The lower end of a metal bracket behind a robot's roll actuator is exposed to knocks and needs a cover that also shields the plastic collar in front of it; 300 a year, indoors. From the crossing of the yaw and roll axes, with x to the rear and z up, the bracket is 56 mm wide, lies between x = 23 and 26 and ends at z = -23, with two M3 threads at y = ±23.5, z = -18.5; the collar begins just in front of x = 23 and hangs down to z = -31.5. The whole turns ±90° about the yaw axis, and everything within 35 mm of the pitch axis, which runs across at x = 78, z = 2.5, is taken. When the arm is folded to rest, with the yaw at 0°, the shoulder actuator lies below and behind: everything within 29.5 mm of its axis, which then runs across at x = 57, z = -51.5, is taken too.

The guard should be hit before anything else, so it reaches down to z = -37, 5.5 mm below the collar, and hooks under the bracket's edge. It is a PLA print, cheap to replace after a bad knock, and as wide as the bracket.

It is 7 mm thick behind the bracket, so its rear corners swing at √(33² + 28²) = 43.3 mm. At the height of the pitch axis they would pass it at 34.7 mm and touch. The top therefore stops at z = -8, where the distance is 36 mm. Two countersunk M3 screws, 10 mm long, go through guard and bracket and end flush, clear of the collar. The profile is the same over the full width, so it prints standing on one end without support. The lower rear edge slopes away, because a square corner would come within √(24² + 14.5²) = 28 mm of the folded arm's shoulder axis and strike the actuator; the slope passes that axis at 33 mm.

The part in FreeCAD (millimetres):

```python
"""Bracket guard."""

import math
import FreeCAD as App
import Part
from FreeCAD import Vector

M3_CLEAR = 3.4
M3_SINK = 6.72
SHEET = 3
PRINT_GAP = 0.2
BRACKET_W = 56
BRACKET_END = -23
J6_BACK = 23
GUARD_T, GUARD_TOP, GUARD_BOTTOM = 7, -8, -37
GUARD_SCREW = (23.5, -18.5)


def contour(*nodes):
    """An anticlockwise outline through corners (x, z) and rounded corners (x, z, r)."""
    spots = [Vector(n[0], 0, n[1]) for n in nodes]
    corners = []
    for i, node in enumerate(nodes):
        spot = spots[i]
        if len(node) == 2:
            corners.append([spot])
            continue
        r = node[2]
        before = (spots[i - 1] - spot).normalize()
        after = (spots[(i + 1) % len(nodes)] - spot).normalize()
        half = before.getAngle(after) / 2
        back = r / math.tan(half)
        middle = spot + (before + after).normalize() * (r / math.sin(half) - r)
        corners.append([spot + before * back, middle, spot + after * back])
    edges = []
    for i, corner in enumerate(corners):
        edges.append(Part.LineSegment(corners[i - 1][-1], corner[0]).toShape())
        if len(corner) == 3:
            edges.append(Part.Arc(*corner).toShape())
    return Part.Face(Part.Wire(edges))


def across(face, half):
    """A side outline (x, z), drawn through from -half to half in y."""
    return face.translated(Vector(0, -half, 0)).extrude(Vector(0, 2 * half, 0))


def sunk(solid, seats, out, depth, head=M3_SINK):
    """Clearance holes with a 90 degree countersink."""
    sink = (head - M3_CLEAR) / 2
    for seat in seats:
        solid = solid.cut(Part.makeCylinder(M3_CLEAR / 2, depth, seat - out * depth, out))
        solid = solid.cut(Part.makeCone(M3_CLEAR / 2, head / 2, sink, seat - out * sink, out))
    return solid


GUARD_SEATS = [Vector(J6_BACK + SHEET + GUARD_T, way * GUARD_SCREW[0], GUARD_SCREW[1]) for way in (-1, 1)]

face, back = J6_BACK + SHEET, J6_BACK + SHEET + GUARD_T
guard = across(contour((J6_BACK + PRINT_GAP, GUARD_BOTTOM), (face + 1, GUARD_BOTTOM, 1), (back, GUARD_BOTTOM + 9, 3), (back, GUARD_TOP, 2), (face, GUARD_TOP),
                       (face, BRACKET_END - PRINT_GAP), (J6_BACK + PRINT_GAP, BRACKET_END - PRINT_GAP)), BRACKET_W / 2)
guard = sunk(guard, GUARD_SEATS, Vector(1, 0, 0), GUARD_T)

result = guard.removeSplitter()
Part.show(result)
```
